A replaceable high-voltage feedthrough screws into an ion pump, so nobody can say at which angle it will come tight. We need the part that then clamps it to the port, 400 times a year.

Measured down from the port flange's face:

- The port is a stainless CF16 flange, 34 mm across, with six M4 threads on a 27 mm circle.
- The feedthrough ends in a disc 21.3 mm across. Its shoulder is 4.5 mm down, and a 17.1 mm tube continues below.
- A copper gasket of 21.25 mm lies between port and disc, and reaches 1 mm down. It must not spread as it is crushed.
- A 3 mm cable disc lies underneath. M4 × 16 screws pass through it and this part, and need at least 5 mm of thread in the port.
- The part can be slipped over the tube before the disc is welded on.
- It stays outside the vacuum, but goes through bakes at 350 °C.

Because the feedthrough stops at any angle, the clamp has to turn independently of it until its holes meet the port's threads. A plain ring does that. It can be in one piece, as it goes on before the disc is welded.

A recess of 21.4 mm, 4.5 mm deep, takes the disc with 0.05 mm of play a side. The same wall stands round the gasket and stops it from spreading. Below it the bore narrows to 17.5 mm, which clears the tube by 0.2 mm and leaves a step 3 mm thick to press on the disc's shoulder.

The ring is 7.5 mm thick, so a screw keeps 16 − 3 − 7.5 = 5.5 mm for the port's thread. Six holes of 4.4 mm clear the M4 screws. Only 0.6 mm of metal remains between each hole and the recess, so the holes are drilled true to the turned bore.

304L grows with the stainless port in a bake and needs no coating. There is no knife edge here; the disc carries it.

CAD program (OpenSCAD, mm):

```openscad
// Bolt ring. It is turned to the port's holes once the feedthrough is tight in its connector.

$fn = 96;

// CF16, at the feedthrough
outside = 34;
thick = 7.5;
recess = 21.4;
circle_d = 27;
bolts = 6;
hole = 4.4;

PORT_CHAMFER = 0.5;
INSERT_T = 4.5;
BOLT_RING_BORE = 17.5;
eps = 0.01;

module bolt_circle() {
    for (i = [0 : bolts - 1])
        rotate([0, 0, (i + 0.5) * 360 / bolts])
            translate([circle_d / 2, 0, 0])
                children();
}

// The face toward the port lies on z = 0 and looks up.
module cf_flange(bore, edge) {
    r = outside / 2;
    difference() {
        rotate_extrude()
            polygon([
                [0, -thick], [r - edge, -thick], [r, -thick + edge],
                [r, -edge], [r - edge, 0], [0, 0]
            ]);
        translate([0, 0, -thick - eps])
            cylinder(h = thick + 2 * eps, d = bore);
        bolt_circle()
            translate([0, 0, -thick - eps])
                cylinder(h = thick + 2 * eps, d = hole);
    }
}

difference() {
    cf_flange(BOLT_RING_BORE, PORT_CHAMFER);
    translate([0, 0, -INSERT_T])
        cylinder(h = INSERT_T + eps, d = recess);
}
```
